- Backs the horizontal joint between two wall panels of an air shower, so that pressurised clean air does not leak out there.
- Datum: x from the passage wall's face into the box, y from mid-width, z from the joint; mm.
- Posts on both sides have panel seats at x 15, whose edges are at y ±400. The rail must continue those seats without a step.
- A foam strip, 20 wide and 5 thick, runs across rail and posts at z 0. The panels' rims reach x 11.5 and squeeze it to 3.5.
- The panels are screwed to the posts only, so the rail has to stay straight by itself.
- About 365 m³/h of filtered air flows down behind it. Ribs on the outer wall begin at x 123.8.
- Yearly need: 300.

Foam seals only if its seat stays put, and this seat spans 800 mm with no screw along it. A flat strip 60 x 1.2 has a second moment of area of only 60 x 1.2³/12 = 9 mm⁴ and would bow away from the panels. Two 20 mm flanges folded back from the same strip raise that to about 4100 mm⁴.

The flanges point into the box, so the face toward the panels is plain. It is 60 high with about 55 flat, ample for the 20 mm foam. The rail is welded between the posts' edges with its face flush at x 15. The space between those edges is exactly 800, and a rail of that length would leave nothing for the scatter of cutting and folding. It is therefore 799.6 long, for a root gap of 0.2 at each end.

It reaches to x 35, which leaves 89 mm before the outer wall's ribs for the air to pass.

The sheet is 1.2 mm galvanised steel, laser cut, folded and powder coated after welding. Zinc protects the faces in the air stream that powder may miss.

CAD program (FreeCAD, mm):

```python
"""Seam rail. Here x = 0 is its face toward the panels, which lies at x 15 from the brief's datum; y and z are the brief's."""

import FreeCAD as App
import Part
from FreeCAD import Vector

T = 1.2
FLANGE = 20  # stiffening flanges, measured from the rail's face
LIP = 400  # the posts' edges, from mid-width
SEAM = 0.2  # root gap of the weld at each end
RAIL = 60


def rounded_bar(x, length, height, r):
    """Bar along Y, centred on Y and Z, from x to beyond or up to the flange ends, with its two edges at x rounded."""
    bar = Part.makeBox(FLANGE, length, height, Vector(x, -length / 2, -height / 2))
    edges = [e for e in bar.Edges if abs(e.CenterOfMass.x - x) < 1e-6 and abs(e.CenterOfMass.y) < 1e-6]
    return bar.makeFillet(r, edges)


# Folded sheet: each inside radius is T
outside = rounded_bar(0, 2 * (LIP - SEAM), RAIL, 2 * T)
inside = rounded_bar(T, 2 * LIP + 2, RAIL - 2 * T, T)

result = outside.cut(inside)
Part.show(result)
```
